In the swing drive of a robot, this pinion sits on the servo motor's shaft and drives a wheel of 110 teeth, module 2.5 and 20° pressure angle, 165 mm away and running in oil. The shaft is 28 mm across and 35 mm long with an 8 x 7 x 28 mm key, ends at a 35 mm collar and has an M8 thread in its tip; measured from the collar, the wheel lies between 10 and 35 mm. The motor gives up to 80 N m either way and about 3,700 rpm, and it is fitted with the pinion in place through a 72 mm hole. We make 400 a year.

The centre distance leaves 2 x 165 / 2.5 - 110 = 22 teeth. That makes the pinion 60 mm over its tips, which passes the 72 mm hole with 6 mm all round.

At 80 N m the teeth carry 80 / 0.0275 = 2,900 N. Over the wheel's 25 mm the root sees about 140 MPa, which is modest, but the drive reverses all day, so wear decides. I use 16MnCr5, hobbed, case-hardened and ground. The teeth are thinned by 0.12 mm for backlash.

Between the corner of the keyway and the tooth roots 6.6 mm of steel remains.

The pinion is 36 mm long, 1 mm more than the shaft. A washer under the M8 screw therefore clamps the pinion against the collar and not the end of the shaft. A small chamfer at the bore's mouth clears the corner at the collar.

The part in build123d (millimetres):

```python
"""A1 pinion. Keyed to the motor's shaft and drawn against its collar"""

import math
from collections import namedtuple
from build123d import *

Ring = namedtuple("Ring", "circle count thread start step", defaults=(0,))
Plug = namedtuple("Plug", "thread pitch d length before aside", defaults=(0,))
MAIN_PLUG = Plug(40, 1.5, 46, 72, 68, -10)
Motor = namedtuple("Motor", "size flange body length pilot bolts collar collar_l shaft shaft_l key tip race race_w stator rotor seal plug")
MAIN_MOTOR = Motor(size=190, flange=15, body=208, length=268, pilot=180, bolts=Ring(215, 4, 12, 45), collar=35, collar_l=24, shaft=28, shaft_l=35,
                   key=(8, 7, 28), tip=8, race=72, race_w=17, stator=164, rotor=104, seal=(52, 6), plug=MAIN_PLUG)
Stage = namedtuple("Stage", "module pinion wheel angle race upper tube collar seal")
A1_STAGE = Stage(module=2.5, pinion=22, wheel=110, angle=-72, race=(120, 150, 16), upper=(110, 140, 16), tube=(90, 100), collar=112, seal=(120, 10))
BACKLASH = 0.12
UP = (0, 0, 1)
ON_FLOOR = (Align.CENTER, Align.CENTER, Align.MIN)


def polar(radius, angle, centre=(0, 0)):
    return centre[0] + radius * math.cos(math.radians(angle)), centre[1] + radius * math.sin(math.radians(angle))


def oblong(x0, x1, y0, y1, r=0):
    return [(x0, y0, r), (x1, y0, r), (x1, y1, r), (x0, y1, r)]


def outline(corners, inset=0):
    """A face from corners (x, y) or (x, y, radius), drawn in by inset."""
    points = [Vector(c[0], c[1]) for c in corners]
    hand = math.copysign(1, sum(a.cross(b).Z for a, b in zip(points, points[1:] + points[:1])))
    runs = []
    for k, corner in enumerate(corners):
        a, b = (points[k] - points[k - 1]).normalized(), (points[(k + 1) % len(points)] - points[k]).normalized()
        tip = points[k] + Vector(-a.Y - b.Y, a.X + b.X) * (hand * inset / (1 + a.dot(b)))
        if len(corner) > 2 and corner[2]:
            r, half = max(corner[2] - inset * hand * math.copysign(1, a.cross(b).Z), 0.5), math.acos(a.dot(b)) / 2
            runs.append([tip - a * r * math.tan(half), tip + (b - a).normalized() * r * (1 / math.cos(half) - 1), tip + b * r * math.tan(half)])
        else:
            runs.append([tip])
    edges = []
    for run, following in zip(runs, runs[1:] + runs[:1]):
        if len(run) > 1:
            edges.append(Edge.make_three_point_arc(*run))
        if (following[0] - run[-1]).length > 1e-6:
            edges.append(Edge.make_line(run[-1], following[0]))
    face = Face(Wire(edges))
    return face if face.normal_at().Z > 0 else -face


def prism(corners, z0, z1, on=Plane.XY, edge=0):
    solid = Solid.extrude(Pos(0, 0, z0) * outline(corners), (0, 0, z1 - z0))
    if edge:
        solid = solid.fillet(edge, [e for e in solid.edges() if abs(e.center().Z - (z0 + z1) / 2) > 1e-3])
    return on * solid


def keyway_floor(motor):
    return motor.shaft / 2 + motor.key[1] / 2 - 0.2


def keyway(motor, z0, z1):
    add(prism(oblong(0, keyway_floor(motor), -motor.key[0] / 2, motor.key[0] / 2), z0, z1), mode=Mode.SUBTRACT)


def teeth(module, count):
    """The outline of an involute gear with a tooth on +x."""
    pitch_r = module * count / 2
    base_r, tip_r, root_r = pitch_r * math.cos(math.radians(20)), pitch_r + module, pitch_r - 1.25 * module
    involute = lambda r: math.tan(math.acos(base_r / r)) - math.acos(base_r / r)
    half = lambda r: math.degrees((math.pi * module / 2 - BACKLASH) / (2 * pitch_r) + involute(pitch_r) - involute(max(r, base_r)))
    foot = max(base_r, root_r)
    radii, edges = [foot + (tip_r - foot) * f for f in (0, 0.15, 0.5, 1)], []
    for k in range(count):
        at = k * 360 / count
        for way in (-1, 1):
            edges.append(Edge.make_spline([Vector(polar(r, at + way * half(r))) for r in radii]))
            if foot > root_r:
                edges.append(Edge.make_line(polar(root_r, at + way * half(foot)), polar(foot, at + way * half(foot))))
        edges.append(Edge.make_line(polar(tip_r, at - half(tip_r)), polar(tip_r, at + half(tip_r))))
        edges.append(Edge.make_line(polar(root_r, at + half(root_r)), polar(root_r, at + 360 / count - half(root_r))))
    return Face(Wire(edges))


stage = A1_STAGE
motor = MAIN_MOTOR

with BuildPart() as pinion:
    extrude(teeth(stage.module, stage.pinion), motor.shaft_l + 1, dir=UP)
    Hole(motor.shaft / 2)
    Cone(motor.shaft / 2 + 0.6, motor.shaft / 2, 0.6, align=ON_FLOOR, mode=Mode.SUBTRACT)
    keyway(motor, 0, motor.shaft_l + 1)

result = pinion.part
```
